We need a slider for the front idler of a rubber track. The idler sits in a fork, and the fork moves along slots in the two cheeks of a steel beam.

Measured outward from the track's middle: the fork's outer face is at 50.5, the cheek runs from 51 to 55, and the hull's plate is at 75. The slot is 16.3 high. An M10 bolt, with a head 6.4 high and 16 across flats, passes through this part into the idler's axle and must be tightened hard, yet the fork has to stay free to slide.

Travel is 40 when the track is set and 12 whenever a stone gets in. Load is up to 850 N vertically: half the robot on one idler, shared by two of these and doubled for shock. No grease; mud and water all year. Four per robot, so 240 a year.

The bolt has to clamp something that is longer than the cheek is thick, or it would clamp the fork to the beam. So this is a flanged bush: the barrel is 5.2 mm long where fork face to cheek face takes 4.5, which leaves 0.7 mm under the flange.

Phosphor bronze slides on steel without grease and does not rust. The 16 mm barrel has 0.3 mm of play in the slot. Being round in a straight slot, it bears on the 4 mm cheek along a line only. There 850 N would reach a peak of about 820 MPa (Hertz, radius 8 mm) if nothing yielded, enough to mark both bronze and mild steel. The fork still slides, but the barrel will wear a flat. Once that is 0.3 mm deep it is 4.3 mm wide, and the pressure is down to 850 / (4.3 × 4) = 49 MPa. At that depth, give the bush a quarter turn, which brings up fresh bronze. The bolt also holds the idler's axle, so jack the robot up and slacken the track before taking it out. The inner bolt comes out through a 21 mm hole in the hull, once the fork is slid to face it. Put each bolt back with fresh thread locker. How soon that comes, only running in mud will show.

The 26 mm flange laps the slot by almost 5 mm above and below, so it cannot pull through. Sideways the fork's own face meets the cheek first, after 0.5 mm, steel on steel; the flange on the far side has 0.7 mm and helps only once the cheek has given 0.2 mm. The bolt head's load goes straight down the barrel into the fork. The flange is 3 mm thick; with the bolt head the stack ends at 65.1, about 10 mm short of the hull. The bore is 10.2 mm. The fillet under an M10 head can be 11.2 mm across, so on a sharp edge the head would ride and not seat flat. A 0.6 mm chamfer opens the bore to 11.4 mm there. All of it is turned from bar and parted off.

CAD program (CadQuery, mm):

```python
"""Guide bush. z = 0 is its end on the fork's face, 50.5 from the track's middle; z runs outward."""

import cadquery as cq

BUSH_D = 16
BUSH_L = 5.2
BUSH_HEAD = 3


def slide_bush(bolt):
    r = bolt / 2 + 0.1
    return (
        cq.Workplane("XY")
        .circle(BUSH_D / 2)
        .extrude(BUSH_L)
        .faces("<Z")
        .edges()
        .chamfer(0.4)
        .faces(">Z")
        .workplane()
        .circle(13)
        .extrude(BUSH_HEAD)
        .faces(">Z")
        .edges()
        .chamfer(0.5)
        .faces(">Z")
        .workplane()
        .hole(2 * r)
        .faces(">Z")
        .edges(cq.selectors.RadiusNthSelector(0))
        .chamfer(0.6)  # the bore's chamfer clears the fillet under the bolt's head
    )


result = slide_bush(10)
```
